Design the block that joins air cylinder and jaw pivots in a pneumatic gripper, 400 a year, within 75 x 60 mm across. Measured from the rear face, a 39.9 mm piston (its seal 41 mm across before it enters the bore) stops against a wall at 39 mm. Its 11.94 mm rod passes on through a 12 x 16 x 2.8 seal and carries a 17.8 mm long cross pin between two jaws, 17.9 mm thick. These turn on 7.97 mm pins at 62 mm, 20 mm either side of the axis, and sweep back to 52 mm; M4 set screws lock the pins by 4.15 mm wide necks, 20 mm above the block's middle. A cap with a 41.4 mm spigot and 43.88 mm flange fills 4.25 to 11.65 mm, behind a DIN 472 ring for 44 mm. Air at 10 bar enters two G1/8 fittings on one side and must be throttled inside. Mountings are four M6 on a 40 mm square round a 44 mm spigot, 2 mm high, and two M6, 30 mm apart, on a broad face.

Bore, rod guide and pivots must stay in line, so one block of 6061-T6 holds them all. It is milled from six sides and hard anodised, which gives the piston a hard surface to run on.

At 66 x 50 mm the block leaves 5 mm of metal over the 40 mm bore. The jaw slot is 18 mm wide and ends at 49 mm, 3 mm clear of the jaws' sweep. That leaves a 10 mm wall for the rod and its seal, and the broad faces' M6 holes sit over this wall. A 20 mm round way clears the cross pin's ends.

The ports lie 10 mm above and below the middle, where their drill points stay further from the bore. Each feeds a 1.3 mm airway as the throttle. The rear one opens into the 41.5 mm cap seat, which the 41 mm seal passes unsqueezed. Chamfers at the slot's sides lead the jaws in.

The model, in build123d:

```python
"""Body."""

import math
from collections import namedtuple
from build123d import *

Thread = namedtuple("Thread", "d pitch drill mouth")
M4 = Thread(4, 0.7, 3.3, 4.6)
M6 = Thread(6, 1, 5, 6.5)
G18 = Thread(9.728, 0.907, 8.8, 10.6)  # ISO 228 G1/8
DRILL_POINT = 118
EDGE = 0.3
LEAD_IN = 0.5
SEAL_RAMP = 30  # slope of the seals' lead-ins
BODY_W, BODY_L, BODY_T = 66, 78, 50
SLOT_W, SLOT_DEPTH = 18, 29
SLOT_FLOOR = BODY_L - SLOT_DEPTH
PIN_WAY_D = 20  # keeps the cheeks clear of the drive pin's ends
PIVOT_X, PIVOT_Y, PIVOT_D = 20, BODY_L - 16, 8
SET_SCREW_Z = 20
MOUNT_PITCH, MOUNT_Y = 30, BODY_L - 33
REAR_PITCH = 40
MOUNT_DRILLED = 12
MOUNT_TAPPED = 10
PORTS = {"open": (12.5, 10), "close": (37, -10)}  # y, z on the -X side
PORT_TAPPED, PORT_DRILLED = 7.5, 9.2
AIRWAY_D, AIRWAY_DEPTH = 1.3, 16.5  # fixed throttles that limit the piston's speed at its stops
RECESS_D = 44
RECESS_DEPTH = 6
SEAT_D, SEAT_DEPTH, SEAT_RAMP = 41.5, 14, 0.7  # each seal passes the ring groove or the airway unsqueezed
BORE_D = 40
BORE_END, BORE_RAMP = 39, 0.65
ROD_D = 12
ROD_GROOVE_D, ROD_GROOVE_W, ROD_GROOVE_Y = 16, 3.2, 41
RING_LIP = 2.5
RING_GROOVE_D, RING_GROOVE_W = 46.5, 1.85  # DIN 472 groove for a 44 bore
STANDING = (Align.CENTER, Align.CENTER, Align.MIN)


def drill_tip(d):
    """Length of a twist drill's point."""
    return d / 2 / math.tan(math.radians(DRILL_POINT / 2))


def ramp(rise, angle=SEAL_RAMP):
    """Length of a seal's lead-in that rises so far."""
    return rise / math.tan(math.radians(angle))


def blind_thread(thread, tapped, drilled):
    """The room of a countersunk blind tapped hole, from z = 0 down."""
    major, core, mouth = thread.d / 2, thread.drill / 2, thread.mouth / 2
    with BuildPart() as hole:
        with BuildSketch(Plane.XZ):
            Polygon((0, 0), (0, -drilled - drill_tip(thread.drill)), (core, -drilled), (core, -tapped),
                    (major, -tapped), (major, major - mouth), (mouth, 0), align=None)
        revolve(axis=Axis.Z)
    return hole.part


def along_bore(y):
    """The plane across the body's bore at y, facing the jaws."""
    return Plane((0, y, 0), x_dir=(1, 0, 0), z_dir=(0, 1, 0))


mounting_hole = blind_thread(M6, MOUNT_TAPPED, MOUNT_DRILLED)
port = blind_thread(G18, PORT_TAPPED, PORT_DRILLED)
with BuildPart() as body:
    Box(BODY_W, BODY_L, BODY_T, align=(Align.CENTER, Align.MIN, Align.CENTER))
    chamfer(body.edges(), EDGE)

    # Jaw slot with a lead-in at its mouth
    with BuildSketch(Plane.YZ):
        Polygon((SLOT_FLOOR, 0), (BODY_L, 0), (BODY_L, SLOT_W / 2 + EDGE), (BODY_L - EDGE, SLOT_W / 2),
                (SLOT_FLOOR, SLOT_W / 2), align=None)
        mirror(about=Plane.XZ)
    extrude(amount=BODY_W / 2, both=True, mode=Mode.SUBTRACT)

    # Lead-in round both side openings, where the jaws go in
    for side in (1, -1):
        for depth, wider in ((0, LEAD_IN), (LEAD_IN, 0)):
            with BuildSketch(Plane.YZ.offset(side * (BODY_W / 2 - depth))):
                with Locations((BODY_L, 0)):
                    Rectangle(2 * (SLOT_DEPTH + wider), SLOT_W + 2 * wider)
        loft(ruled=True, mode=Mode.SUBTRACT)

    # Way of the drive pin through the cheeks
    with Locations(along_bore(BODY_L)):
        CounterSinkHole(PIN_WAY_D / 2, PIN_WAY_D / 2 + EDGE, SLOT_DEPTH, 90)

    # Rear recess; behind it the cap seat, cylinder and rod guide
    with BuildSketch(Plane.XY):
        Polygon((0, 0), (RECESS_D / 2 + EDGE, 0), (RECESS_D / 2, ramp(EDGE)), (RECESS_D / 2, RECESS_DEPTH),
                (SEAT_D / 2 + SEAT_RAMP, RECESS_DEPTH), (SEAT_D / 2, RECESS_DEPTH + ramp(SEAT_RAMP)),
                (SEAT_D / 2, SEAT_DEPTH), (BORE_D / 2 + BORE_RAMP, SEAT_DEPTH), (BORE_D / 2, SEAT_DEPTH + ramp(BORE_RAMP)),
                (BORE_D / 2, BORE_END), (ROD_D / 2 + LEAD_IN, BORE_END), (ROD_D / 2, BORE_END + LEAD_IN),
                (ROD_D / 2, SLOT_FLOOR - LEAD_IN), (ROD_D / 2 + LEAD_IN, SLOT_FLOOR), (0, SLOT_FLOOR), align=None)
    revolve(axis=Axis.Y, mode=Mode.SUBTRACT)

    # Grooves of the retaining ring and the rod seal
    with Locations(along_bore(RING_LIP)):
        Cylinder(RING_GROOVE_D / 2, RING_GROOVE_W, align=STANDING, mode=Mode.SUBTRACT)
    with Locations(along_bore(ROD_GROOVE_Y)):
        Cylinder(ROD_GROOVE_D / 2, ROD_GROOVE_W, align=STANDING, mode=Mode.SUBTRACT)

    for side in (1, -1):
        # Pivot holes, in line through both cheeks
        with Locations(Plane((0, PIVOT_Y, side * BODY_T / 2), x_dir=(1, 0, 0), z_dir=(0, 0, side))):
            with GridLocations(2 * PIVOT_X, 0, 2, 1):
                CounterSinkHole(PIVOT_D / 2, PIVOT_D / 2 + EDGE, BODY_T / 2, 90)
        # Mounting holes in the broad faces
        with Locations(Plane((0, MOUNT_Y, side * BODY_T / 2), x_dir=(1, 0, 0), z_dir=(0, 0, side))):
            with GridLocations(MOUNT_PITCH, 0, 2, 1):
                add(mounting_hole, mode=Mode.SUBTRACT)
        # Set screw holes in the upper cheek
        with Locations(Plane((side * BODY_W / 2, PIVOT_Y, SET_SCREW_Z), z_dir=(side, 0, 0))):
            CounterSinkHole(M4.d / 2, M4.mouth / 2, BODY_W / 2 - PIVOT_X, 90)

    # Mounting holes in the rear face
    with Locations(Plane.XZ):
        with GridLocations(REAR_PITCH, REAR_PITCH, 2, 2):
            add(mounting_hole, mode=Mode.SUBTRACT)

    # Ports, each with an airway to its end of the cylinder
    with Locations(*[Plane((-BODY_W / 2, y, z), z_dir=(-1, 0, 0)) for y, z in PORTS.values()]):
        add(port, mode=Mode.SUBTRACT)
        Hole(AIRWAY_D / 2, AIRWAY_DEPTH)

result = body.part
```
